Two of these per machine, 400 a year, tighten the chains of a pipe cutter. Each works in a fixed Tr16 × 4 right-hand nut, 30 mm long, with a 12 mm core. It is put in from the front and wound outwards to pull a sliding bar towards the nut.

Take the nut's middle as zero and forward as positive. The bar pulls on the front face of a collar, which travels from -114 to -51. The collar is 15 mm long with an 11 mm bore, chamfered 0.5 mm at both ends, and goes on after the screw is through. At -114 the screw must stop by itself, or the collar strikes the gearbox.

A 27 mm spanner turns it to 8 N m, and a washer with a 17 mm bore, 5 mm thick, sits under the head. The pull is 3.4 kN as set and 5.2 kN at worst. Expect mud.

Since the screw enters from the front, everything behind the thread must pass the nut's 12 mm core. The tail is therefore 10.94 mm, and the collar is slid on afterwards and held by a 4 mm cross pin.

That pin hole is the weakest section. It leaves about 50 mm², so 5.2 kN gives 104 MPa, which C45 bears easily.

The thread is 150.5 mm long and covers the full 63 mm of travel. Both its ends are chamfered at 45° past the root, so no feather edge is left to tear the nut. A second 4 mm hole, 9 mm deep, takes a stop pin that meets the nut's face when the collar reaches -114.

The 27 mm hexagon is 20 mm long, and the washer presses onto a 17.05 mm seat below it. The screw is turned, its thread cut and its hexagon milled; then it is tumbled and zinc-plated.

The model, in build123d:

```python
"""Tension screw. Z runs forward. z = 0 is the nut's middle when the screw is 10 mm out from its stop, with the collar's front face at -104."""

from dataclasses import dataclass
from math import asin, cos, degrees, hypot, radians, sin, tan
from build123d import *

@dataclass
class Turned:
    """The sizes of a round piece about Z."""
    outside: list
    inside: list = None
    taps: tuple = ()  # in the ends: thread, z of the end, z where the thread ends
    threads: tuple = ()  # outside: thread, z of the end, z where the thread ends
    centres: tuple = ()  # the ends that have a centre hole
    keyseats: tuple = ()  # shaft diameter, middle, length, angle from +X
    splines: tuple = ()  # on a shaft: the spline's sizes, start, end


def steps(z, *rows, edge=0.5, bore=False):
    """A profile of (radius, z, arc radius) from z on. Rows: (diameter, end) or (first diameter, last diameter, end[, arc radius]). Square edges are chamfered."""
    rows = [(r[0], r[0], r[1], 0) if len(r) == 2 else (*r, 0)[:4] for r in rows]
    way, points = -1 if bore else 1, []
    for k, (first, last, end, arc) in enumerate(rows):
        rise = way * (first - rows[k - 1][1]) / 2 if k else 9
        fall = way * (last - rows[k + 1][0]) / 2 if k + 1 < len(rows) else 9
        a, b = (edge if first == last and arc == 0 and step >= 2 * edge else 0 for step in (rise, fall))
        for p in ((first / 2 - way * a, z, 0), (first / 2, z + a, 0), (last / 2, end - b, arc or 0), (last / 2 - way * b, end, 0)):
            if not points or hypot(p[0] - points[-1][0], p[1] - points[-1][1]) > 1e-6:
                points.append(p)
        z = end
    return points


def thread_rows(d, start, end, first, last):
    """The rows of a coarse thread. Its ends run at 45 degrees to the diameters first and last, past its root, so that no feather edge is left."""
    return [(first, d, start + abs(d - first) / 2), (d, end - abs(d - last) / 2), (d, last, end)]


def polar(radius, angle, about=(0, 0)):
    return about[0] + radius * cos(radians(angle)), about[1] + radius * sin(radians(angle))


SLIP = -0.03
RUN = -0.06
PRESS = 0.05
PITCH = {3: 0.5, 4: 0.7, 5: 0.8, 6: 1, 8: 1.25, 10: 1.5, 12: 1.75, 16: 1.5, 20: 2.5, 22: 1}
KEYS = {20: (6, 6, 3.5), 25: (8, 7, 4), 28: (8, 7, 4)}  # DIN 6885: width, height, depth in the shaft
SPLINE_TEETH = 6
SPLINE_PLAY = 0.1
SPLINE_RELIEF, SPLINE_GAP = 1.5, 0.08  # a groove on each side of a centring land: its width, and its least depth under the hub's bore
LEAD_IN = 0.5
CENTRE_D = 4  # 60 degree centre holes
BOSS_FLATS = 30
TENSION_D, TENSION_LEAD = 16, 4  # ISO 2904 Tr16x4
TENSION_THREAD, TENSION_HEX, TENSION_AF = (-104.5, 46), (65, 85), 27
COLLAR_L, COLLAR_BORE, COLLAR_PIN = 15, 11, (4, 22)  # a plain bore, so that the pin holes can be turned into line
TENSION_NECKS = (COLLAR_BORE + RUN, 11.4)
TAIL = TENSION_THREAD[0] + LEAD_IN - COLLAR_L  # the collar's lead-in stops on the thread's chamfer
HEAD_WASHER_T, HEAD_WASHER_BORE = 5, 17  # pressed on a seat under the head
TENSION_SCREW = Turned(
    steps(TAIL, (TENSION_NECKS[0], TENSION_THREAD[0]), *thread_rows(TENSION_D, *TENSION_THREAD, *TENSION_NECKS),
          (TENSION_NECKS[1], TENSION_THREAD[1] + 5),  # thread relief
          (TENSION_D, TENSION_HEX[0] - HEAD_WASHER_T - 1), (TENSION_D, HEAD_WASHER_BORE + PRESS, TENSION_HEX[0] - HEAD_WASHER_T),
          (HEAD_WASHER_BORE + PRESS, TENSION_HEX[0]), (31, TENSION_HEX[1] - 2), (31, TENSION_AF - 1, TENSION_HEX[1]), edge=1),
    centres=(TAIL,))
SCREW_IN, STOP_PIN, STOP_DEPTH = 10, (4, 12), 9
STOP_Z = BOSS_FLATS / 2 + SCREW_IN + STOP_PIN[0] / 2


def half_section(piece):
    """The half section of a turned piece, in the XZ plane."""
    def face(points):
        with BuildLine(Plane.XZ) as line:
            for (r0, z0, _), (r1, z1, arc) in zip(points, points[1:]):
                RadiusArc((r0, z0), (r1, z1), -arc) if arc else Line((r0, z0), (r1, z1))
            Polyline(points[-1][:2], (0, points[-1][1]), (0, points[0][1]), points[0][:2])
        return Face(line.wire())

    section, middle = face(piece.outside), (piece.outside[0][1] + piece.outside[-1][1]) / 2
    if piece.inside:
        section -= face(piece.inside)
    for d, start, end in piece.taps:
        core, past = (d - PITCH[d]) / 2, 2 * PITCH[d] * (1 if end > start else -1)
        section -= face([(d / 2, start, 0), (d / 2, end, 0), (core, end, 0), (core, end + past, 0)])
    for z in piece.centres:
        tip = z + CENTRE_D / 2 / tan(radians(30)) * (1 if z < middle else -1)
        section -= Face(Wire.make_polygon([(0, 0, z), (CENTRE_D / 2, 0, z), (0, 0, tip)]))
    return section


def across(at, y, way=1, turn=0):
    """A place at (x, z) and y, with its Z along way * Y and its X turned up by turn."""
    return Pos(at[0], y, at[1]) * Rot(0, -turn, 0) * Rot(-90 * way, 0, 0)


def along(x, at, way=1, turn=0):
    """A place at x and (y, z), with its Z along way * X."""
    return Pos(x, *at) * Rot(0, 90 * way, 0) * Rot(0, 0, turn)


def rod(place, d, length):
    return place * Solid.make_cylinder(d / 2, length)


def cross_hole(d, z):
    """A hole along X through a turned piece."""
    return rod(along(-50, (0, z)), d, 100)


def key_place(seat):
    d, middle, _, turn = seat
    return Rot(0, 0, turn) * along(d / 2 - KEYS[d][2], (0, middle))


def keyseats(piece):
    return [key_place(seat) * make_key(seat[0], seat[2]) for seat in piece.keyseats]


def spline_floor(spline):
    """A corner of the flat floor of a shaft's groove at +X."""
    radius = spline.minor / 2 - SPLINE_GAP
    return polar(radius, 180 / SPLINE_TEETH - degrees(asin((spline.width - SPLINE_PLAY) / 2 / radius)))


def spline_grooves(spline, start, end):
    """What is milled out of a shaft. A round land stays in each groove for the hub's bore to centre on."""
    floor = spline_floor(spline)
    top = polar(5, 180 / SPLINE_TEETH, floor)
    with BuildSketch() as groove:
        Polygon((floor[0], -floor[1]), (top[0], -top[1]), top, floor, align=None)
        if spline.centring:
            add(disc(spline.minor + SLIP) & Face.make_rect(spline.major, 2 * (floor[1] - SPLINE_RELIEF)), mode=Mode.SUBTRACT)
    with BuildPart() as part:
        with BuildSketch(Plane.XY.offset(start)), PolarLocations(0, SPLINE_TEETH):
            add(groove.sketch)
        extrude(amount=end - start)
    return part.part


def hexagon_waste(af, start, end):
    with BuildPart() as part:
        with BuildSketch(Plane.XY.offset(start)):
            Circle(af)
            RegularPolygon(af / 2, 6, major_radius=False, rotation=30, mode=Mode.SUBTRACT)
        extrude(amount=end - start)
    return part.part


def trapezoid(lead):
    """Depth, root width and angle of an ISO 2904 thread groove."""
    return lead / 2 + 0.25, round(0.366 * lead - 0.134, 1), 30


def threaded(blank, d, lead, form, start, end, left=False, necks=None):
    """The blank with a coarse thread from start to end, chamfered there to the necks' diameters. The middle of its groove passes +X at z = 0."""
    depth, root, angle = form
    top = root / 2 + (depth + 0.2) * tan(radians(angle / 2))
    section = Face(Wire.make_polygon([(d / 2 - depth, 0, -root / 2), (d / 2 + 0.2, 0, -top), (d / 2 + 0.2, 0, top), (d / 2 - depth, 0, root / 2)]))
    groove = Solid.sweep(section, Edge.make_helix(lead, lead, d / 2, lefthand=left), is_frenet=True)

    def stretch(length, rim=None):
        piece = rod(Pos(0, 0, start) * Rot(0, 0, 45), d, length)
        if necks and rim is not None:
            piece = piece.chamfer((d - necks[rim]) / 2, None, piece.edges().group_by(Axis.Z)[rim])
        for k in range(int((start - top) // lead), int((start + length + top) // lead) + 1):
            piece -= Pos(0, 0, k * lead) * groove
        return piece

    count = int((end - start) // lead) - 1
    first, turn, last = stretch(lead, 0), stretch(lead), stretch(end - start - count * lead, -1)
    ends = (blank - rod(Pos(0, 0, start), 2 * d, end - start)).solids()
    return first.fuse(*(Pos(0, 0, k * lead) * turn for k in range(1, count)), Pos(0, 0, count * lead) * last, *ends, glue=True)


def turned(piece, *cuts):
    """A turned piece, less its keyseats and splines and the holes, flats or teeth that are given."""
    with BuildPart() as part:
        revolve(half_section(piece), Axis.Z)
        for cut in (*keyseats(piece), *(spline_grooves(*spline) for spline in piece.splines), *cuts):
            add(cut, mode=Mode.SUBTRACT)
    return part.part


STOP_SEAT = across((0, STOP_Z), STOP_DEPTH - TENSION_D / 2, -1)


def disc(d, at=(0, 0)):
    return Pos(*at) * Face(Wire.make_circle(d / 2))


def make_key(shaft, length):
    with BuildPart() as part:
        with BuildSketch():
            SlotOverall(length, KEYS[shaft][0])
        extrude(amount=KEYS[shaft][1])
    return part.part


blank = turned(TENSION_SCREW, hexagon_waste(TENSION_AF, *TENSION_HEX), cross_hole(COLLAR_PIN[0], TAIL + COLLAR_L / 2))
with BuildPart() as part:
    add(threaded(blank, TENSION_D, TENSION_LEAD, trapezoid(TENSION_LEAD), *TENSION_THREAD, necks=TENSION_NECKS))
    add(rod(STOP_SEAT, STOP_PIN[0], STOP_PIN[1]), mode=Mode.SUBTRACT)

result = part.part
```
